One side of a robot's tilting wrist hangs in a sealed ball bearing, 65 × 85 × 10, and this part is the journal that joins the two, while a fast Ø10 gear shaft runs through it on two smaller sealed ones, 10 × 22 × 6. From the wrist's outer face, which has a Ø44 bore and six M4 threads on Ø54, the large bearing lies 5 to 15 mm out, and a pulley on the shaft turns from 18 out. The journal carries about 600 N with shocks, at up to 338°/s, must keep the gear shaft in line with the large bearing, and closes a grease room with an O-ring in the wrist's face; 500 a year.

Three bearings and a spigot must share one axis within 21 mm of length, so I turn the part from quenched and tempered 42CrMo4 and blacken it.

A spigot of Ø43.97, 4 long, centres it in the wrist's bore. Next comes the Ø65 journal, then a Ø70 shoulder that keeps the large bearing from moving outward. The part ends 17 from the wrist's face, 1 short of the pulley. Inside, the two small bearings enter from opposite ends against a 3 mm web, which holds them apart and leaves the shaft free.

The six M4 heads must be sunk, or the pulley would hit them. Their 8 mm counterbores, 4.5 deep, leave only 1.5 mm of metal to the journal's surface over a short length. Under a bearing seat that thin, aluminium would give more easily, which settles the choice of steel.

The part in CadQuery (millimetres):

```python
"""Trunnion. The wrist's journal on one side; the gear shaft runs through it.

Z is the common axis and points outward from the wrist's middle: the wrist's outer face is at z = 63.
"""

import cadquery as cq

FIT = 0.03
PRESS = 0.01  # a small bearing's seat is so much under its outer ring
LEAD_IN = 0.5
CLEAR = {3: 3.4, 4: 4.5, 5: 5.5, 6: 6.6, 8: 9, 10: 11, 12: 13.5}
B6900 = (10, 22, 6)
B6813 = (65, 85, 10)
CHEEK_INNER = 66
EAR_OUTER = 63
BEVEL_ROOM = 44
TRUNNION_SPIGOT = 4
TRUNNION_INNER = 65
TRUNNION_SHOULDER = 70
TRUNNION_OUTER = 80


def chamfered(contour, way, size=LEAD_IN):
    """The contour with a lead-in at both ends; way is -1 outside and 1 inside."""
    (r0, start), *middle, (r1, end) = contour
    return [(r0 + way * size, start), (r0, start + size), *middle, (r1, end - size), (r1 + way * size, end)]


CHEEK_NOSE = CHEEK_INNER + 2 + B6813[2]  # the support bearing's outer face
TRUNNION_END, TRUNNION_SCREW_FACE, SMALL_SEAT = EAR_OUTER - TRUNNION_SPIGOT, TRUNNION_OUTER - 4.5, (B6900[1] - PRESS) / 2
TRUNNION_WEB = (TRUNNION_INNER + B6900[2], TRUNNION_OUTER - B6900[2])

outside = chamfered(
    [
        ((BEVEL_ROOM - FIT) / 2, TRUNNION_END),
        ((BEVEL_ROOM - FIT) / 2, EAR_OUTER),
        (B6813[0] / 2 - LEAD_IN, EAR_OUTER),
        (B6813[0] / 2 + 0.005, EAR_OUTER + LEAD_IN),
        (B6813[0] / 2 + 0.005, CHEEK_NOSE),
        (TRUNNION_SHOULDER / 2, CHEEK_NOSE),
        (TRUNNION_SHOULDER / 2, TRUNNION_OUTER),
    ],
    -1,
)
inside = chamfered(
    [
        (BEVEL_ROOM / 2 - 3, TRUNNION_END),
        (BEVEL_ROOM / 2 - 3, TRUNNION_INNER),
        (SMALL_SEAT + LEAD_IN, TRUNNION_INNER),
        (SMALL_SEAT, TRUNNION_INNER + LEAD_IN),
        (SMALL_SEAT, TRUNNION_WEB[0]),
        (9.5, TRUNNION_WEB[0]),
        (9.5, TRUNNION_WEB[1]),
        (SMALL_SEAT, TRUNNION_WEB[1]),
        (SMALL_SEAT, TRUNNION_OUTER),
    ],
    1,
)

trunnion = (
    cq.Workplane("XZ")
    .polyline(outside + inside[::-1])
    .close()
    .revolve(360, (0, 0, 0), (0, 1, 0))
)

# screw holes, with their heads sunk into the outer face
trunnion = (
    trunnion.copyWorkplane(cq.Workplane("XY", origin=(0, 0, TRUNNION_OUTER)))
    .polarArray(54 / 2, 30, 360, 6)
    .cboreHole(CLEAR[4], 8, TRUNNION_OUTER - TRUNNION_SCREW_FACE)
)

result = trunnion
```
